A cart's removable battery is lowered by hand into a steel well, and this piece closes the well's bottom. All sizes are from the battery's vertical centre line.
- The well is open in front, where a flat wall stands at x +54. Its inner faces are at x −48 and y ±122, with a bend of 5.5 mm inside radius in both rear corners.
- The pack weighs 10.5 kg with its lid. It stands on two rubber feet with M6 studs, 6 mm long, at y ±85.
- Between them sits the battery's connector, on 2 mm ears held by M4 × 8 screws at y ±44.
- Nothing may stick out below by more than a screw's tip.
- Quantity: 150 a year.

Thread depth settles the thickness. The feet's studs and the connector's screws both reach 6 mm into the floor, so 6.35 mm S235 plate takes them fully, and needs no nuts underneath, where nothing may stick out. For 10.5 kg the plate is much stiffer than needed.

It is a plain laser-cut rectangle of 102 × 244 mm that fills the well and is welded to its walls. The two rear corners are rounded to 6.5 mm, 1 mm more than the well's bends, so the plate seats against the flat walls and not on the radii.

All four holes lie on one line across the middle. They are tapped after welding, and masked when the chassis is powder coated, so feet and connector screw in without cleaning the threads.

The part in build123d (millimetres):

```python
"""Well floor."""

from build123d import *

T_PANEL = 3.04
T_WALL = 6.35
R_WELL = 5.5
BODY_L = 247
WELL_X, WELL_Y = -352, 125
BATTERY_X = -301
BATTERY_FEET_Y, SOCKET_SCREW_Y = 85, 44
CUT = Mode.SUBTRACT


def outline(corners, plane=Plane.XY):
    """A sketch through corners (x, y) or (x, y, radius)."""
    with BuildSketch(plane) as sketch:
        with BuildLine():
            Polyline([c[:2] for c in corners], close=True)
        make_face()
        for x, y, r in (c for c in corners if c[2:] and c[2]):
            fillet(sketch.vertices().sort_by_distance((x, y, 0))[0], r)
    return sketch.sketch


def slab(corners, thickness, plane=Plane.XY, mode=Mode.ADD):
    """Extrudes an outline from its plane."""
    extrude(outline(corners, plane), thickness, dir=plane.z_dir, mode=mode)


def rod(d, z0, z1, spots=((0, 0),), plane=Plane.XY, mode=Mode.ADD):
    """Cylinders square to a plane, from z0 to z1."""
    with Locations(*[plane.location * Pos(x, y, (z0 + z1) / 2) for x, y in spots]):
        Cylinder(d / 2, abs(z1 - z0), mode=mode)


def holes(d, z0, z1, spots=((0, 0),), plane=Plane.XY):
    rod(d, z0, z1, spots, plane, CUT)


rear, half = WELL_X + T_PANEL - BATTERY_X, WELL_Y - T_PANEL
with BuildPart() as floor:
    slab([(rear, -half, R_WELL + 1), (-BODY_L - BATTERY_X, -half), (-BODY_L - BATTERY_X, half), (rear, half, R_WELL + 1)], T_WALL)
    holes(6, 0, T_WALL, [(0, -BATTERY_FEET_Y), (0, BATTERY_FEET_Y)])
    holes(4, 0, T_WALL, [(0, -SOCKET_SCREW_Y), (0, SOCKET_SCREW_Y)])

result = floor.part
```
